Each motor of a quadcopter has a speed controller, 56 × 25 × 11 mm, lying on the floor of the electronics bay. Something must lie between the two to take up vibration and stop the controller sliding. The floor has a 19 mm air port, centred 9 mm from the controller's middle toward one end, and that air must reach the controller's underside, which warms at up to 22 A. A cable tie 2.5 mm wide goes round controller and floor, 6 mm from the middle toward the other end. There are four controllers to an aircraft, so 4,000 are needed a year.

A thin foam pad with adhesive faces locates the controller while the tie is pulled tight, and damps it afterwards. Foam 1 mm thick is enough for that and adds little under the tie.

The pad is 54 × 25 mm, 1 mm short of the controller at each end, with corners rounded to 2 mm. A solid pad would close the air port and insulate the warm underside, so it has a 19 mm hole that matches the port. That leaves strips 3 mm wide on each side of the hole. The tie pulls down over solid foam, 4 mm clear of the hole's edge, so the controller is not drawn into the gap.

Outline and hole are cut in one stroke of a simple die.

The part in FreeCAD (millimetres):

```python
"""Controller pad."""

import FreeCAD as App
import Part
from FreeCAD import Vector

EDGE_R = 2
AIR_PORT_X = 43
AIR_PORT_D = 19
TAPE_T = 1
ESC_X = 34
PADS = {"autopilot": (88, 38, TAPE_T), "unit": (22, 14, TAPE_T), "controller": (54, 25, TAPE_T), "battery": (12, 62, 8)}


def pad(length, width, thickness):
    foam = Part.makeBox(length, width, thickness, Vector(-length / 2, -width / 2, 0))
    corners = [e for e in foam.Edges if e.BoundBox.ZLength > thickness / 2]
    return foam.makeFillet(EDGE_R, corners)


foam = pad(*PADS["controller"])
air_port = Part.makeCylinder(AIR_PORT_D / 2, TAPE_T + 2, Vector(AIR_PORT_X - ESC_X, 0, -1))

result = foam.cut(air_port)
Part.show(result)
```
